A lead enters each end of our outdoor control box through a rubber seal, and this part presses that seal home. Two per box make 40,000 a year. One design must serve both leads, 14 and 16 mm across.

Depths count inward from the floor of a round recess in the box wall, 31 mm across. The wall's outer face stands up to 1.9 mm above that floor. From the floor an M24 x 1.5 internal thread runs 8.5 mm deep. The seal's seat is at 14 mm. The seal is 22 mm across and 6 mm long, and must be squeezed by 0.8 mm every time, without anyone measuring.

It is slid over the lead beforehand and tightened by hand with an ordinary open spanner. A separate clamp takes the pull on the lead. Expect rain and -25 to +40 °C.

The squeeze must not depend on the fitter's feel, so a flange 29 mm across stops on the floor of the recess. The tip then stands 8.8 mm deep and leaves the seal 14 - 8.8 = 5.2 mm, which is 0.8 mm less than its free length.

The thread is 6 mm long, four turns. The hole is tapped 8.5 mm deep, so the thread can't run out before the flange lands. Beyond it the tip is slimmed to 21.7 mm to enter the bore that holds the seal.

The bore is 16.7 mm at its narrowest. That passes the 16 mm lead, and the 14 mm one too.

The hexagon is 24 mm across flats and ends 8 mm outside the recess floor. About 6 mm of it stands clear of the wall, where an open spanner can reach it.

I mould it in PA6 V0, which is tough and can't rust. The cavity that forms the thread unscrews, so no parting line crosses it.

CAD program (FreeCAD, mm):

```python
"""Gland screw. Presses the seal into its seat; z = 0 is the floor of the recess."""

import math
import FreeCAD as App
import Part
from FreeCAD import Vector

DRAFT = 0.7  # degrees, of the bore
ENTRY_D = 31
GLAND_NOSE = 9
GLAND_AF, GLAND_HEX = 24, 8  # its hexagon stands clear of the wall for an open spanner
GLAND_M = 24
GLAND_GRIP = 6
GLAND_SEAT = 14
GLAND_BORE = 17
SEAL_D, SEAL_L, SEAL_SQUEEZE = 22, 6, 0.8


def lean(height, angle=DRAFT):
    return abs(height) * math.tan(math.radians(angle))


def turned(*points):
    """A solid of revolution about z, from (diameter, z) points."""
    outline = [Vector(d / 2, 0, z) for d, z in points]
    face = Part.Face(Part.makePolygon(outline + outline[:1]))
    return face.revolve(Vector(0, 0, 0), Vector(0, 0, 1), 360)


def post(d, tip, root):
    """A drafted boss or core pin: d across at z = tip, wider at z = root."""
    return Part.makeCone(d / 2 + lean(root - tip), d / 2, tip - root, Vector(0, 0, root))


def hexagon(af, corner, z):
    """A hexagonal wire at height z, af across flats, with rounded corners."""
    reach = (af / 2 - corner) / math.cos(math.radians(30))
    arcs = []
    for i in range(6):
        a = math.radians(60 * i)
        centre = Vector(reach * math.cos(a), reach * math.sin(a), z)
        circle = Part.Circle(centre, Vector(0, 0, 1), corner)
        arcs.append(Part.Arc(circle, a - math.pi / 6, a + math.pi / 6))
    edges = []
    for i in range(6):
        edges.append(Part.LineSegment(arcs[i - 1].EndPoint, arcs[i].StartPoint).toShape())
        edges.append(arcs[i].toShape())
    return Part.Wire(edges)


tip = GLAND_SEAT - SEAL_L + SEAL_SQUEEZE

inset = lean(GLAND_HEX, 0.5)
head = Part.makeLoft([
    hexagon(GLAND_AF - 2 * inset, 1 - inset, -GLAND_HEX),
    hexagon(GLAND_AF, 1, 0),
], True, True)
head = head.makeChamfer(0.4, [e for e in head.Edges if e.CenterOfMass.z < -GLAND_HEX + 0.01])

body = turned(
    (0, -1.2), (ENTRY_D - 2, -1.2), (ENTRY_D - 2, 0), (GLAND_M, 0), (GLAND_M, GLAND_GRIP),
    (SEAL_D - 0.2, GLAND_GRIP + 0.6), (SEAL_D - 0.3, tip), (0, tip),
)
nose = turned((0, -GLAND_NOSE), (GLAND_BORE + 3, -GLAND_NOSE), (GLAND_BORE + 5, -GLAND_HEX), (0, -GLAND_HEX))

screw = head.fuse(body).removeSplitter()
screw = screw.fuse(nose).removeSplitter()
screw = screw.cut(post(GLAND_BORE - 0.3, tip, -GLAND_NOSE)).removeSplitter()

result = screw
Part.show(result)
```
